- Job: a ring at each end of a toothed motor pulley, to keep the reduction belt of a linear module from running off sideways. Both ends take the same ring.
- Pulley: soft C45 steel, 32 teeth, 29.8 mm over the tips, 27.4 mm at the roots. The tooth ends, 22 mm apart, are the datum faces. Beyond each is a round seat of 26.98 mm, which may be cold-worked once the ring is on.
- Room outward from the tooth ends: 2.8 mm to a set-screw hole on one side, 3 mm to a ball bearing on the other. The outside may reach 37 mm.
- Belt: 20 mm wide, its back at 32.3 mm diameter.
- Load: 350 N in the tight span; allow for 1° of skew, so 350 x sin 1° = 6 N sideways.
- 3,000 rpm, both ways; dry indoor air, 10 to 40 °C.
- 800 a year.

With only 6 N from the belt's edge and no torque to carry, aluminium is enough. I turn the ring from 6061-T6 tube, which wastes less than bar, and anodise it.

The 27 mm bore slips onto the 26.98 mm seat, and the inner face rests against the tooth ends. There is no room for screws, so a bead of the pulley's own steel is rolled over into a 0.5 mm chamfer at the bore's outer edge. That bead has about π x 27 x 0.5 = 42 mm² in shear, ample for 6 N. At 1.5 mm thick, the ring leaves 1.3 mm of seat beside the set-screw hole for the rolled groove.

The outside is 33.5 mm, so the rim stands 0.6 mm above the belt's back. The inner face is flat out to 30.5 mm, just past the tooth tips. From there it slopes back 0.5 mm to the rim, so a belt that runs in off-centre meets a slope.

The part in build123d (millimetres):

```python
"""Motor pulley flange."""

from collections import namedtuple
from build123d import *

Round = namedtuple("Round", "d length")
FLANGE_T = 1.5
FLARE_L = 1.5
FLARE_H = 0.5
STAKE = 0.5
SMALL_HUB = Round(27, 8)
SMALL_FLANGE_D = 33.5


def turned(corners, mode=Mode.ADD):
    """A ring about z from the corners (radius, z) of its section."""
    with BuildSketch(Plane.XZ) as section:
        Polygon(*corners, align=None)
    revolve(section.sketch, Axis.Z, mode=mode)


outside = SMALL_FLANGE_D
bore = SMALL_HUB.d

with BuildPart() as disc:
    turned([(bore / 2, 0), (outside / 2 - FLARE_L, 0), (outside / 2, FLARE_H), (outside / 2, FLANGE_T),
            (bore / 2 + STAKE, FLANGE_T), (bore / 2, FLANGE_T - STAKE)])

result = disc.part
```
